- Screens the amplifier side (left) of an RF generator from its tuning side (right).
- Datum: middle of the case's front bottom edge; x right, y back, z up, mm.
- Front: panel face y 4.56, M4 at x −7, z 15/90. Rear: panel face y 258.48, M3 at the same x and z.
- Floor z 1.52, M3 at x 15, y 45/125/205.
- Cover's underside z 103.48: a 175 × 7 mm spring strip at x 13, y 62.5 to 237.5, bridges 0.8 mm.
- Cover switch on the left: M3 holes at (y 30.9, z 99.9) and (y 53.1, z 89.6); its height needs setting.
- Flatted SMA jack at y 60, z 70; capacitor earth strap, M3, at y 82.5, z 82.
- Fan air leaves the heat sink at y 105 and must cross.
- Front and rear panels have 20 mm flanges of their own along the floor and under the cover, to y 23 and from y 240. With their nuts these take up z 1.5 to 4.5 and 100.5 to 103.5.
- Control board reaches x 0, coil x 23.5; the fan on the rear panel reaches x −16.
- Room air; 0.1 ohm to earth; 300 a year.

A screen works only if its edges conduct, so this one is passivated aluminium without paint: 1.52 mm 5052-H32, laser cut and bent.

- **Flanges:** 20 mm ones at front and rear turn left and one on the floor turns right, to meet the given screws. Pressed nuts in them let the screws enter from outside.
- **Top:** a flange 15 mm wide and 176 mm long carries the spring strip, 0.8 mm under the cover. Relief slots free its ends.
- **Switch ear:** the plain wall ends at z 99.5, below the centre of the upper switch hole. A 32 mm wide ear therefore rises to 0.3 mm under the cover. The front hole is round and the rear one a slot with 2 mm of travel, so the switch swings to set its trip point.
- **Air:** 42 slots of 23 × 3.5 mm lie at y 26 to 134, mostly ahead of the heat sink, where its air comes out.
- **SMA hole:** D-shaped, so the jack cannot turn while its nut is tightened.

The part in FreeCAD (millimetres):

```python
"""Partition."""

import FreeCAD as App
import Part
from FreeCAD import Vector

DEPTH = 260
HEIGHT = 105
PANEL_T, SHEET = 3.04, 1.52  # stock gauges
MIDDLE_SCREW_X = -7
SCREW_Z = (15, 90)
FLANGE = 20
CORNER = 4
WALL_X, WALL_FEET = 3, [(15, y) for y in (45, 125, 205)]  # shield partition
WALL_TOP, WALL_TOP_Y = (15, 176), 150  # its top flange
FINGER_GAP = 0.8
VENT, VENT_PITCH = (23, 3.5), (5.2, 26)  # a 4 mm pin does not pass
WALL_VENTS = ((80, 36), 21, 2)
CLEAR_M3 = 3.4
CLINCH_M3 = 4.2
CLINCH_M4 = 5.4
INSIDE, BACK = PANEL_T + SHEET, DEPTH - SHEET
LOAD_Y = 50
FRAME_GAP = 65
EARTH_STRAP_Z = 82
FEED_AT = (60, 70)
FEED_FLAT = 2.7
INTERLOCK_Y, INTERLOCK, INTERLOCK_HOLES = 42, (28, 16, 10), [(-11.1, -5.15), (11.1, 5.15)]  # V3 microswitch
PLUNGER, INTERLOCK_SET = (-9.1, 13.9), 2  # place, and pressed height over the lower hole (trips at 14.7); a slot sets it
INTERLOCK_Z = HEIGHT - SHEET - PLUNGER[1] - INTERLOCK_HOLES[0][1]

# holes: where each starts, and its direction through the sheet
MIDDLE_SCREWS = [(MIDDLE_SCREW_X, z) for z in SCREW_Z]
INTERLOCK_AT = [(Vector(WALL_X, INTERLOCK_Y - y, INTERLOCK_Z + z), Vector(1, 0, 0)) for y, z in INTERLOCK_HOLES]
EARTH_STRAP_AT = (LOAD_Y + FRAME_GAP / 2, EARTH_STRAP_Z)
WALL_NUTS_M4 = [(Vector(x, INSIDE + SHEET, z), Vector(0, -1, 0)) for x, z in MIDDLE_SCREWS]
WALL_NUTS_M3 = [
    *[(Vector(x, y, 2 * SHEET), Vector(0, 0, -1)) for x, y in WALL_FEET],
    *[(Vector(x, BACK - SHEET, z), Vector(0, 1, 0)) for x, z in MIDDLE_SCREWS],
    (Vector(WALL_X, *EARTH_STRAP_AT), Vector(1, 0, 0))]


def folded(path, width, t=SHEET, radius=SHEET):
    """A bent strip along its middle line, half its width to each side of the plane.

    The bends are square and all turn the same way.
    """
    middle = radius + t / 2
    bends = []
    for a, b, c in zip(path, path[1:], path[2:]):
        u, v = (a - b).normalize(), (c - b).normalize()
        bends.append((b + (u + v) * middle, u, v))
    sides, starts, ends = [], [], []
    for r in (radius, radius + t):  # inner side, outer side
        at = path[0] + bends[0][2] * (middle - r)
        starts.append(at)
        side = []
        for centre, u, v in bends:
            p, q = centre - v * r, centre - u * r
            side.append(Part.LineSegment(at, p))
            side.append(Part.Arc(p, centre - (u + v).normalize() * r, q))
            at = q
        end = path[-1] + bends[-1][1] * (middle - r)
        side.append(Part.LineSegment(at, end))
        ends.append(end)
        sides.append(side)
    inner, outer = sides
    outline = [*inner, Part.LineSegment(*ends), *reversed(outer), Part.LineSegment(*starts)]
    profile = Part.Face(Part.Wire([e.toShape() for e in outline]))
    normal = bends[0][1].cross(bends[0][2])
    return profile.translated(normal * (-width / 2)).extrude(normal * width)


def slot(y, z, length, width):
    """An upright slot through the wall, by its middle and overall size."""
    r, h = width / 2, (length - width) / 2
    a, b = Vector(WALL_X, y + r, z - h), Vector(WALL_X, y + r, z + h)
    c, d = Vector(WALL_X, y - r, z + h), Vector(WALL_X, y - r, z - h)
    outline = [
        Part.LineSegment(a, b),
        Part.Arc(b, Vector(WALL_X, y, z + h + r), c),
        Part.LineSegment(c, d),
        Part.Arc(d, Vector(WALL_X, y, z - h - r), a)]
    return Part.Face(Part.Wire([e.toShape() for e in outline])).extrude(Vector(SHEET, 0, 0))


x, tip, low, high = WALL_X + SHEET / 2, WALL_X + SHEET - FLANGE, 1.5 * SHEET, HEIGHT - 1.5 * SHEET - FINGER_GAP
near, far = INSIDE + SHEET / 2, BACK - SHEET / 2
mid_y, mid_z = (near + far) / 2, HEIGHT / 2

wall = folded(
    [Vector(tip, near, mid_z), Vector(x, near, mid_z), Vector(x, far, mid_z), Vector(tip, far, mid_z)],
    HEIGHT - 2 * (SHEET + CORNER))
foot = folded(
    [Vector(WALL_X + FLANGE, mid_y, low), Vector(x, mid_y, low), Vector(x, mid_y, mid_z)],
    far - near - 2 * FLANGE)
top = folded(
    [Vector(WALL_X + WALL_TOP[0], WALL_TOP_Y, high), Vector(x, WALL_TOP_Y, high), Vector(x, WALL_TOP_Y, mid_z)],
    WALL_TOP[1])
ear_width = INTERLOCK[0] + 4
ear = Part.makeBox(  # ear for the interlock
    SHEET, ear_width, INTERLOCK[1],
    Vector(WALL_X, INTERLOCK_Y - ear_width / 2, HEIGHT - SHEET - 0.3 - INTERLOCK[1]))
wall = wall.multiFuse([foot, top, ear]).removeSplitter()

cuts = []
for places, d in ((WALL_NUTS_M3, CLINCH_M3), (WALL_NUTS_M4, CLINCH_M4), ([INTERLOCK_AT[1]], CLEAR_M3)):
    for start, direction in places:
        cuts.append(Part.makeCylinder(d / 2, SHEET, start, direction))

feed = Part.makeCylinder(3.25, SHEET, Vector(WALL_X, *FEED_AT), Vector(1, 0, 0))
flat = Part.makeBox(SHEET, 7, 1, Vector(WALL_X, FEED_AT[0] - 3.5, FEED_AT[1] + FEED_FLAT + 0.05))
cuts.append(feed.cut(flat))

(vent_y, vent_z), columns, rows = WALL_VENTS
for i in range(columns):
    for j in range(rows):
        cuts.append(slot(
            vent_y + (i - (columns - 1) / 2) * VENT_PITCH[0],
            vent_z + (j - (rows - 1) / 2) * VENT_PITCH[1],
            *VENT))

cuts.append(slot(
    INTERLOCK_Y - INTERLOCK_HOLES[0][0], INTERLOCK_Z + INTERLOCK_HOLES[0][1],
    INTERLOCK_SET + CLEAR_M3, CLEAR_M3))

for side in (-1, 1):  # bend reliefs
    cuts.append(slot(WALL_TOP_Y + side * (WALL_TOP[1] + 2) / 2, high, 10, 2))

result = wall.cut(cuts).removeSplitter()
Part.show(result)
```
